- Two pillars, one 45 mm above the other, carry a plate with two limit switches in front of a transfer switch's operator. A cam presses the switches' plungers down.
- From the front of the operator's 8 mm back plate to the rear of the 4 mm switch plate is 118 mm.
- The back plate has a 6.6 mm hole for each pillar. The switch plate has upright slots, 6.6 mm wide, so that it can slide ±2 mm to set the timing and then be clamped.
- A damper block's corner stands 13.5 mm from the upper pillar's axis.
- Load: 10 N on each plunger and 12 N of weight, 32 N in all, acting about 140 mm from the back plate.
- A plunger switches after 1.2 mm of travel, so the plate must hardly give.
- Indoors, beside a weight that stops hard 1,000 times.
- 300 pillars a year.

What matters here is stiffness, because any sag of the plate shifts the moment of switching. A 14 mm round bar is enough: with half the load each, a pillar gives about 16 × 140³ / (3 × 210,000 × 1886) = 0.04 mm at the plungers, against 1.2 mm of switching travel. It also leaves 6.5 mm to the damper block.

The bar is bright free-cutting steel, used at its drawn diameter. Only the ends need work on the lathe: they are faced to 118 mm, chamfered 0.5 mm, and drilled and tapped M6. Square ends let the screws clamp both plates flat. Blackening is protection enough indoors.

Both threads are 18 mm deep, so the pillar can go in either way round. A 20 mm screw through the back plate enters 12 mm, and a 12 mm screw through the switch plate enters 8 mm, so neither reaches the bottom. The front screw can be loosened to slide the plate while the pillar stays fixed.

The part in OpenSCAD (millimetres):

```openscad
// Switch pillar.

$fn = 96;

PLATE_Z = 77;
STACK_Z = 45;
SWITCH_PLATE_T = 4;

d = 14;
length = PLATE_Z + STACK_Z - SWITCH_PLATE_T;
thread = 6;
chamfer = 0.5;
eps = 0.01;

difference() {
    rotate_extrude()
        polygon([
            [0, 0],
            [d / 2 - chamfer, 0],
            [d / 2, chamfer],
            [d / 2, length - chamfer],
            [d / 2 - chamfer, length],
            [0, length]
        ]);

    translate([0, 0, -eps])
        cylinder(d = thread, h = 3 * thread + eps);
    translate([0, 0, length - 3 * thread])
        cylinder(d = thread, h = 3 * thread + eps);
}
```
